An encoder's glass code disc needs a carrier on its spindle. Datum: rear face of the rear bearing's inner ring; forward is toward the motor.

- Spindle: 8 mm across, standing 2.5 mm behind the datum, with an M3 thread in its end. The carrier also holds the inner ring, 10.6 mm outside, against 15 N.
- Glass disc: 24 mm bore, 42 mm outside, 1 mm thick; front face 3 mm forward of the datum. It must be movable by at least 0.1 mm each way while its tracks are centred, then bonded.
- A fixed boss, 21 mm across, surrounds the bearing and ends 1 mm behind the datum.
- Fixed floor 7 mm forward; circuit board 7 mm behind, with the screw's 2.4 mm head in between.
- The tracks are read 18 mm off the axis. A fixed sensor stands 0.4 mm ahead of the glass and reaches in to 16 mm from the axis; a lens holder on the board's side reaches in to 12.8 mm and ends 0.7 mm behind the datum.
- 4500 rpm, with little added inertia.
- 6,000 a year.

The disc lies ahead of the bearing's rear face, so the carrier must reach forward over the boss. That makes it a bell. It is turned in 6061-T6, which is light, with bore, floor and disc seat cut in one chucking so that the seat runs true.

The bell's 22 mm bore clears the boss by 0.5 mm all round. A neck 10 mm across and 1.5 mm high touches only the inner ring and holds the floor 0.5 mm off the boss's end.

The disc fits over a 23.7 mm body, which gives 0.15 mm of movement each way for centring. It is bonded to a 28 mm rim, a land 2 mm wide. The rim stays 2 mm inside the sensor, and the body about 1 mm inside the lens holder. The wall under it is 0.85 mm, enough for a disc of a few grams.

The 8 mm socket is 2.5 mm deep and its floor 1.2 mm thick, with a 3.4 mm screw hole. With the screw's head the hub ends 6.1 mm behind the datum.

The part in CadQuery (millimetres):

```python
"""Disc hub. A bell; its neck bears on the rear inner ring at z = 0, and its floor on the shaft's end."""

import cadquery as cq

CLEAR = {2.5: 2.9, 3: 3.4, 4: 4.5, 5: 5.5}
SMALL_BEARING = (8, 16, 5)
CODE_DISC, CODE_PLAY, CODE_SEAT = (24, 42, 1), 0.3, 3  # the play is room to centre the tracks
BELL_BORE, BELL_RIM_D, BELL_NECK, BELL_PILOT, BELL_FLOOR = 22, 28, 1.5, 2.5, 1.2  # the disc's hub reaches over the rear bearing

RING_SHOULDER_D = 10
BELL_TOP, BELL_END, BELL_D = CODE_SEAT + 1, -BELL_PILOT - BELL_FLOOR, CODE_DISC[0] - CODE_PLAY
BELL_PILOT_BORE = [(SMALL_BEARING[0] / 2 + 0.3, 0), (SMALL_BEARING[0] / 2, -0.3), (SMALL_BEARING[0] / 2, -BELL_PILOT)]

hub = (
    cq.Workplane("XZ")
    .polyline([(0, BELL_END), (BELL_D / 2, BELL_END), (BELL_D / 2, CODE_SEAT), (BELL_RIM_D / 2, CODE_SEAT), (BELL_RIM_D / 2, BELL_TOP),
               (BELL_BORE / 2, BELL_TOP), (BELL_BORE / 2, 0), *BELL_PILOT_BORE, (0, -BELL_PILOT)])
    .close()
    .revolve(360, (0, 0), (0, 1))
)
neck_recess = cq.Workplane("XY").circle(BELL_BORE / 2).circle(RING_SHOULDER_D / 2).extrude(-BELL_NECK)
hub = hub.cut(neck_recess)

result = hub.faces("<Z").workplane(origin=(0, 0, 0)).hole(CLEAR[3])
```
